- A coloured front panel for the carriage of a measuring machine. It hides the screws that hold the carriage's plastic shell.
- The shell's front is flat and upright. In it is a recess 80 mm wide, 862 mm high and 5.5 mm deep, where the screw heads lie; they stand 4.9 mm above its floor.
- The flat front runs on for 50 mm at each side of the recess.
- A technician must be able to take the panel off by hand and put it back, without tools or marks.
- It carries no load beyond its own weight and the pull of removal. It moves with the carriage at 300 mm/s.
- Indoor use, wiped with mild cleaner.
- 200 a year.

Since the screw heads stay below the shell's face, the panel can be flat and lie in front of the recess. I make it 96 mm wide, so it laps 8 mm over each side and hides the edge. At the bottom it laps 8 mm as well. At the top it stops 15 mm short of the recess's end, and that opening lets fingers in behind the edge to pull it off. The height is therefore 862 + 8 - 15 = 855 mm.

With no holes or clips, the whole back is free for hook-and-loop pads, which let go and grip again.

The material is 1.5 mm ABS sheet, coloured right through, so it needs no paint and a scratch hardly shows. It bends a little as it peels away. A CNC router cuts the outline and the 2 mm corners; a laser would melt and soot the edge, and ABS gives off poisonous fumes under it. A mould for 200 flat panels a year would bring nothing.

The part in OpenSCAD (millimetres):

```openscad
// Fascia.

$fn = 96;

FASCIA_W = 96;
FASCIA_Z = [975, 1830];
FASCIA_T = 1.5;
FASCIA_R = 2;

function span(ends) = ends[1] - ends[0];

module rounded(radius) {
    offset(r = radius) offset(delta = -radius) children();
}

rotate([90, 0, 0])
    linear_extrude(FASCIA_T)
        rounded(FASCIA_R)
            translate([-FASCIA_W / 2, 0])
                square([FASCIA_W, span(FASCIA_Z)]);
```
